Cover for the rear half of the right-hand track, to keep mud off the deck. Ten a year.

Datum: ground on the vehicle's centre line, level with the seam to the front half; x to the right, y rearward. Brackets carry it at z 479: one 80 mm wide at y 673 with M5 threads at x 282 and 395, and one at the seam, reaching to y 68, with an M5 thread at x 395, y 46. A hinge to the front half lies on top, with M5 screws at x 282, y 24 and 56; nuts for them have room below.

The hull's side is at x 245. Bracket screw heads stand out to x 256. The track turns within 149 mm of an axis at y 744, z 319, and reaches to x 424. Stay inside x 425. It sees flung stones and the odd boot.

A flat strip over the track would flap, so the fender gets its stiffness from folds. It is 2 mm 5052-H32, laser cut and bent.

It spans x 254 to 425, just covering the track. Along the inner edge a 22 mm lip turns down. It is left out at both brackets, because their arms come out from the hull right under the sheet, and it would run into them.

At y 781 the end bends down 30 degrees for 68 mm. It follows the track round its turn and throws mud down, with about 8 mm left between them. The lip continues along the slope, mitred at the bend.

Three 5.5 mm holes take the bracket screws. The hinge's two holes are 6.4 mm, for self-clinching M5 nuts, since 2 mm of sheet holds no useful thread. Cut edges are broken, as hands and boots meet them.

CAD program (CadQuery, mm):

```python
"""Rear right fender. Here x points to the vehicle's left, so the fender lies at negative x; its y counts from the seam.
FENDER_END, FENDER_SEAM and FENDER_BRACKETS count y from a point 58 mm behind the seam."""

import math
import cadquery as cq

SEAM_GAP = 2
CLINCH = {4: (5.4, 7.9), 5: (6.4, 8.7)}  # hole and body of self-clinching nuts
FENDER_IN, FENDER_OUT, FENDER_Z, FENDER_T, FENDER_R, FENDER_LIP = 254, 425, 481, 2, 3, 22
FENDER_END, FENDER_SEAM = 723, -58
REAR_TIP = (68, 30)  # length, angle
FENDER_SCREW_X, FENDER_BRACKETS = (282, 395), (-675, 615)
FENDER_LEAF_HOLES = (24, 56)
SEAM_SCREW = 46
BRACKET_W = 80
JOINT_BRACKET_W = 136
CLEAR = {3: 3.4, 4: 4.5, 5: 5.5, 6: 6.6, 8: 9, 10: 11, 12: 13.5}


def tan(degrees):
    return math.tan(math.radians(degrees))


def panel(on, points, thickness):
    """A flat sheet; a corner's third number is its radius."""
    sheet = cq.Workplane(on).polyline([p[:2] for p in points]).close().extrude(thickness)
    for x, y, radius in [p for p in points if len(p) > 2]:
        corner = on.toWorldCoords((x, y, thickness / 2)).toTuple()
        sheet = sheet.edges(cq.selectors.NearestToPointSelector(corner)).fillet(radius)
    return sheet


def fold(on, start, end, angle, thickness, radius):
    """A downward bend on the left of a panel's edge, and the plane of the next panel, with x along that edge."""
    a, b = on.toWorldCoords(start), on.toWorldCoords(end)
    edge = cq.Plane(a, b - a, on.zDir)
    bend = (
        cq.Workplane(cq.Plane(a, edge.xDir, edge.yDir * -1))
        .rect((b - a).Length, thickness, centered=False)
        .revolve(angle, (0, -radius), (-1, -radius))
    )
    turn = math.radians(angle)
    offset = (0, radius * math.sin(turn), radius * (math.cos(turn) - 1))
    return bend, cq.Workplane(edge).transformed(rotate=(-angle, 0, 0), offset=offset).plane


(tip, angle), bend = REAR_TIP, FENDER_R + FENDER_T
setback, lip = bend * tan(angle / 2), FENDER_LIP - bend
inner, end, bracket = FENDER_IN + bend, FENDER_END - FENDER_SEAM - setback, FENDER_BRACKETS[1] - FENDER_SEAM
width, mitre = FENDER_OUT - inner, FENDER_LIP * tan(angle / 2)
length = tip - setback

# The plain screws and the hinge's screws, as x, y
plain = [(x, bracket) for x in FENDER_SCREW_X] + [(FENDER_SCREW_X[1], SEAM_SCREW)]
hinge = [(FENDER_SCREW_X[0], y) for y in FENDER_LEAF_HOLES]

# Top
top = cq.Plane((0, 0, FENDER_Z - FENDER_T), (1, 0, 0), (0, 0, 1))
wing = panel(top, [(inner, SEAM_GAP / 2), (FENDER_OUT, SEAM_GAP / 2), (FENDER_OUT, end), (inner, end)], FENDER_T)

# Inner lips, on either side of the bracket
for a, b, slant in [
    (JOINT_BRACKET_W / 2 + 3, bracket - BRACKET_W / 2 - 3, 0),
    (bracket + BRACKET_W / 2 + 3, end - 2, mitre),
]:
    curve, on = fold(top, (inner, a), (inner, b), 90, FENDER_T, FENDER_R)
    flange = panel(on, [(0, 0), (b - a, 0), (b - a - slant, lip), (0, lip)], FENDER_T)
    wing = wing.union(curve).union(flange)

# Sloping tip and its lip
curve, slope = fold(top, (inner, end), (FENDER_OUT, end), angle, FENDER_T, FENDER_R)
wing = wing.union(curve).union(panel(slope, [(0, 0), (width, 0), (width, length, 3), (0, length)], FENDER_T))
curve, on = fold(slope, (0, 2), (0, length), 90, FENDER_T, FENDER_R)
flange = panel(on, [(0, 0), (length - 2, 0), (length - 2, lip, 3), (mitre, lip)], FENDER_T)
wing = wing.union(curve).union(flange)

# Screw holes
for spots, diameter in [(plain, CLEAR[5]), (hinge, CLINCH[5][0])]:
    wing = wing.cut(
        cq.Workplane("XY", origin=(0, 0, FENDER_Z)).pushPoints(spots).circle(diameter / 2).extrude(-FENDER_T)
    )

result = wing.mirror("YZ")
```
